This part joins a thruster's motor pod, its duct and the clamp that holds them on the vehicle. Measure z from the clamp's middle toward the propeller.

- Clamp: bore 68 mm, from z = -30 to 30, with an inward bead 4 wide and 1 high at z = -13. Its two halves close by 0.6 mm when tightened.
- Pod: a 40 mm neck ends at a 42 mm shoulder at z = 30. Two opposite seats, 4 wide and 1.6 deep, open at that shoulder. A 44 mm cap flange bears at z = -24.
- Duct: carried by three channels, 12 x 2.5 mm, 120° apart. Their backs lie 37.5 mm from the axis at z = 160 and lean inward by 3.2° toward the clamp. Each has 2.4 mm holes 155 and 179 mm from that end.

Loads are 13 N of thrust either way, 0.17 N m of motor torque, and 100 N sideways on the duct. It lives in sea water to 60 m. Six a year.

The clamp must squeeze something that stays round while three channels pass beneath it. So the outside is a closed band, 68 mm across and 36 mm long, on three 20 mm fins and three 5 mm ribs. The channels slide through slots under the band and are screwed to the fins; 4.8 mm holes in the band let the screws and driver in. A groove 1.2 mm deep takes the clamp's bead and fixes the holder endwise.

Inside, a sleeve with a 40.4 mm bore runs from z = -24 to 30, so the pod's cap and shoulder grip it by its ends. That grip may slacken as plastics warm, so two keys, 3.6 mm wide, carry the torque: 0.17 / 0.042 = 4 N on each. A thin ring continues to z = 33.

A hoop over narrow, inclined slots is hard to mill in one piece, and six don't pay for a mould. I print it in PA12.

CAD program (OpenSCAD, mm):

```openscad
// Pod holder. Its band is a closed hoop on three fins and three ribs; the stays pass under it, and are screwed to the fins.

$fn = 96;

LEAD_IN = 0.5;
SADDLE_D = 77;
SADDLE_BORE = 68;
BEAD_Z = -13;
BEAD_W = 4;
BEAD_H = 1;
PRINT_PLAY = 0.4;
DUCT_D = 75;
DUCT_MOUTH = 160;
DUCT_TAPER = 3.2;
STAYS = 3;
STAY_W = 12;
STAY_H = 2.5;
STAY_L = 210;
STAY_SCREWS_AT = [155, 179];
STAY_PILOT = [1.7, 5.8];
STAY_SCREW_ROOM = 4.8;
HOLDER_D = 62;
HOLDER_BORE = 58;
HOLDER_LOW = -24;
HOLDER_TOP = 33;
BAND_BORE = 61.6;
BAND_TOP = 12;
SLEEVE_D = 44.4;
SLEEVE_BORE = 40.4;
FIN_W = 20;
FIN_TOP = 16;
RIB_W = 5;
POD_STEP = 30;
POD_KEY_L = 3;
KEYSEAT_W = 4;
eps = 0.01;

// A cylinder on the z axis.
module rod(d, z0, z1) {
    translate([0, 0, z0]) cylinder(d = d, h = z1 - z0);
}

module ring(inner, outer, z0, z1) {
    difference() {
        rod(outer, z0, z1);
        rod(inner, z0 - eps, z1 + eps);
    }
}

// Where the stays lie: z down along the stay from the duct's mouth, y outward.
module stay_seats() {
    for (k = [0 : STAYS - 1])
        rotate(360 * k / STAYS)
            translate([0, -DUCT_D / 2, DUCT_MOUTH])
                rotate([180 + DUCT_TAPER, 0, 0])
                    children();
}

// Places that far down each stay, each with its z outward.
module on_stays(spots) {
    stay_seats()
        for (z = spots)
            translate([0, 0, z]) rotate([-90, 0, 0]) children();
}

// The hoop, with its chamfered rims and the groove for the saddle's bead.
module band() {
    r = SADDLE_BORE / 2;
    groove_r = r - BEAD_H - PRINT_PLAY / 2;
    groove_w = BEAD_W + PRINT_PLAY;
    rotate_extrude()
        difference() {
            polygon([
                [BAND_BORE / 2, HOLDER_LOW],
                [r - LEAD_IN, HOLDER_LOW],
                [r, HOLDER_LOW + LEAD_IN],
                [r, BAND_TOP - LEAD_IN],
                [r - LEAD_IN, BAND_TOP],
                [BAND_BORE / 2, BAND_TOP]
            ]);
            translate([groove_r, BEAD_Z - groove_w / 2])
                square([SADDLE_D / 2 - groove_r, groove_w]);
        }
}

// Radial walls from the sleeve, ending inside the wall of the holder.
module spokes(width, start, top) {
    translate([0, 0, HOLDER_LOW])
        linear_extrude(top - HOLDER_LOW)
            intersection() {
                circle(d = (BAND_BORE + HOLDER_D) / 2);
                for (k = [0 : STAYS - 1])
                    rotate(start + 360 * k / STAYS)
                        translate([0, -width / 2]) square([HOLDER_D, width]);
            }
}

// The keys take the motor's torque from the pod.
module keys() {
    w = KEYSEAT_W - PRINT_PLAY;
    top = POD_STEP + POD_KEY_L;
    rotate([90, 0, 0])
        linear_extrude(HOLDER_D, center = true)
            polygon([
                [-w / 2, POD_STEP - 1],
                [w / 2, POD_STEP - 1],
                [w / 2, top - LEAD_IN],
                [w / 2 - LEAD_IN, top],
                [-w / 2 + LEAD_IN, top],
                [-w / 2, top - LEAD_IN]
            ]);
}

module sleeve() {
    intersection() {
        rod(SLEEVE_D, HOLDER_LOW, POD_STEP + POD_KEY_L + 1);
        union() {
            rod(HOLDER_D, HOLDER_LOW - 1, POD_STEP);
            keys();
        }
    }
}

difference() {
    union() {
        ring(HOLDER_BORE, HOLDER_D, BAND_TOP - 4, HOLDER_TOP);
        band();
        spokes(FIN_W, -90, FIN_TOP);
        spokes(RIB_W, 90, BAND_TOP);
        sleeve();
    }
    rod(SLEEVE_BORE, HOLDER_LOW - 1, POD_STEP + POD_KEY_L + 1);
    stay_seats()
        translate([-(STAY_W + PRINT_PLAY) / 2, 0, 0])
            cube([STAY_W + PRINT_PLAY, STAY_H + PRINT_PLAY, STAY_L]);
    on_stays(STAY_SCREWS_AT) {
        rod(STAY_PILOT[0], -STAY_PILOT[1], 1);
        rod(STAY_SCREW_ROOM, eps, STAY_W);
    }
}
```
